An M5 cap screw, head Ø8.5 × 5, draws an extruder screw into its drive sleeve, and the same pull must clamp a ball bearing's inner ring. Design the piece between the screw's head and the ring.

- Inner ring: 20 bore, 23.8 outside; the sleeve inside it ends 0.3 below the ring's face.
- The bearing's seal and outer ring begin at Ø24.3 and stand still.
- Pull: take 6 kN, steady.
- A cap covers the place, with 10.5 mm of height above the ring and a Ø21 hole for the key. With the cap screw taken out, the piece must not escape through that hole.
- Turns at up to 60 rpm; greased.
- 150 pieces a year.

This is a thick washer, and its diameter has a narrow window: more than 21 so that the cap keeps it in, and less than 23.8 so that it touches only the turning ring. I take 23.5. The hole is 5.5 for the M5.

It is loaded as a bridge, with the head pushing in the middle and the ring holding the edge. Across a diameter, 3 kN on a lever of about 4.5 mm bends a section of 18 × 3 mm to roughly 500 MPa. A mild-steel washer would dish and lose the clamping force, so it is 42CrMo4, from bar bought quenched and tempered, which yields at 750 MPa or more; soft-annealed bar yields below 500 and won't do. Thickness 3 plus the 5 mm head leaves 2.5 under the cap.

It is turned from bar with the bearing face cut first, so that this face is square to the hole and the ring is pressed evenly. Blackening is enough in grease.

CAD program (build123d, mm):

```python
"""End washer."""

from dataclasses import dataclass
from build123d import *

@dataclass(frozen=True)
class Holes:
    """Like holes in one face, which looks along out. A tapped hole is drawn at its major diameter."""

    name: str
    out: tuple
    mouths: list
    d: float
    depth: float
    pitch: float = 0  # tapped
    drilled: float = 0  # how deep the drill goes before a tap or reamer
    reamed: bool = False
    flat: bool = False  # flat-bottomed
    sink: float = 0  # diameter of a 90 degree countersink

    @property
    def core(self):
        return round(self.d - self.pitch - 0.2 * self.reamed + 0.001, 1)


PZ = (0, 0, 1)
PITCH = {3: 0.5, 4: 0.7, 5: 0.8, 6: 1.0}  # ISO metric coarse
CLEAR = {3: 3.4, 4: 4.5, 5: 5.5, 6: 6.6}


def tapped(name, out, mouths, d, depth, drilled=None, flat=False):
    return Holes(name, out, mouths, d, depth, PITCH[d], drilled or depth + 2 * PITCH[d], flat=flat)


WASHER_D, WASHER_T = 23.5, 3
Y_SHANK = 17
Y_FLIGHTS = 50
FEED_ZONE = 100
COMPRESSION_ZONE = 80
METER_ZONE = 80
FLIGHT_L = FEED_ZONE + COMPRESSION_ZONE + METER_ZONE
Y_SCREW = Y_FLIGHTS + FLIGHT_L  # where the flight ends
SCREW_L = Y_SCREW - Y_SHANK
DRAW_TAP = tapped("draw bolt", PZ, [(0, 0, SCREW_L)], 5, 10)


def half_section(outside, inside=None):
    """The section of a turned piece, from its (diameter, z) points."""
    inside = inside or [(0, outside[0][1]), (0, outside[-1][1])]
    with BuildSketch(Plane.XZ) as section:
        Polygon(*[(d / 2, z) for d, z in outside + inside[::-1]], align=None)
    return section.sketch


def ring(bore, d, low, high):
    return half_section([(d, low), (d, high)], [(bore, low), (bore, high)])


with BuildPart() as washer:
    revolve(ring(CLEAR[DRAW_TAP.d], WASHER_D, 0, WASHER_T), Axis.Z)

result = washer.part
```
